In the side of a multirotor a small upright wall holds the battery's panel socket, with a status lamp above it. Heights are from the floor. The wall passes through two decks, at 42 to 45 mm and 85 to 88 mm, by slots 26.25 x 3.25 mm, and goes in from below. It may reach from 30 up to 125 mm.

The socket's body is 21 x 10 mm, long side upright, centred at 65 mm. Its flange lies behind the wall, with two M3 threads 30 mm apart, one above the other. The lamp is 25 mm square, sticks on, and sits above the upper deck. Someone pulls the plug straight out by hand at every battery change; take 50 N. Ten a year, dry use.

The slots ask for a 3 mm sheet 26 mm wide, and laser-cut plywood glues straight to the decks.

A head 32 mm wide and 4 mm high stops under the lower deck, so the wall finds its own height when it is pushed up. The top ends at 117 mm, which leaves 29 mm above the upper deck for the 25 mm lamp. Its corners are cut off to find the slots.

The socket opening is 10.4 x 21.4 mm, with a 3.4 mm hole above and below it. That leaves 7.8 mm of wood on each side. If all 50 N pulled at the middle of the 40 mm between decks, bending would be 500 N mm on 23 mm³, or 21 MPa. The flange spreads the pull toward the decks, so the real figure is lower. The wall must be cut with its face grain upright: thin three-ply birch bears about 60 MPa in bending along that grain, but only about 10 MPa across it.

The part in FreeCAD (millimetres):

```python
"""Flank panel. Goes up through the bottom and middle decks until its head stops it. Its y is the height above the floor."""

import FreeCAD as App
import Part
from FreeCAD import Vector

PLY = 3  # birch plywood; set to the measured sheet before cutting
LEAD_IN = 0.6  # the top corners are cut off by twice this
FOOT, TIER = 42, 43
BOTTOM = FOOT
MIDDLE = FOOT + TIER
M3_CLEAR = 3.4
PANEL_W = 26
PANEL_TOP = 117
PANEL_HEAD = (32, 4)
SOCKET_Z = (BOTTOM + PLY + MIDDLE) / 2
XT90 = (21, 10)
XT90_HOLES = 30


def both_sides(points):
    """The right half of an outline, completed by its mirror image in the y axis."""
    return [*points, *((-p[0], *p[1:]) for p in reversed(points) if p[0])]


half, (head_w, head_h), c = PANEL_W / 2, PANEL_HEAD, 2 * LEAD_IN
plan = both_sides([(head_w / 2, BOTTOM - head_h), (head_w / 2, BOTTOM), (half, BOTTOM), (half, PANEL_TOP - c), (half - c, PANEL_TOP)])
wire = Part.makePolygon([Vector(x, y, 0) for x, y in [*plan, plan[0]]])
panel = Part.Face(wire).extrude(Vector(0, 0, PLY))

# round the two lower corners of the head
corners = [
    e for e in panel.Edges
    if abs(abs(e.CenterOfMass.x) - head_w / 2) < 1e-4 and abs(e.CenterOfMass.y - (BOTTOM - head_h)) < 1e-4
]
panel = panel.makeFillet(1, corners)

# XT90 for a panel, with screws 30 apart
socket_w, socket_h = XT90[1] + 0.4, XT90[0] + 0.4
cutters = [Part.makeBox(socket_w, socket_h, PLY + 2, Vector(-socket_w / 2, SOCKET_Z - socket_h / 2, -1))]
for y in (SOCKET_Z - XT90_HOLES / 2, SOCKET_Z + XT90_HOLES / 2):
    cutters.append(Part.makeCylinder(M3_CLEAR / 2, PLY + 2, Vector(0, y, -1)))
panel = panel.cut(cutters)

result = panel
Part.show(result)
```
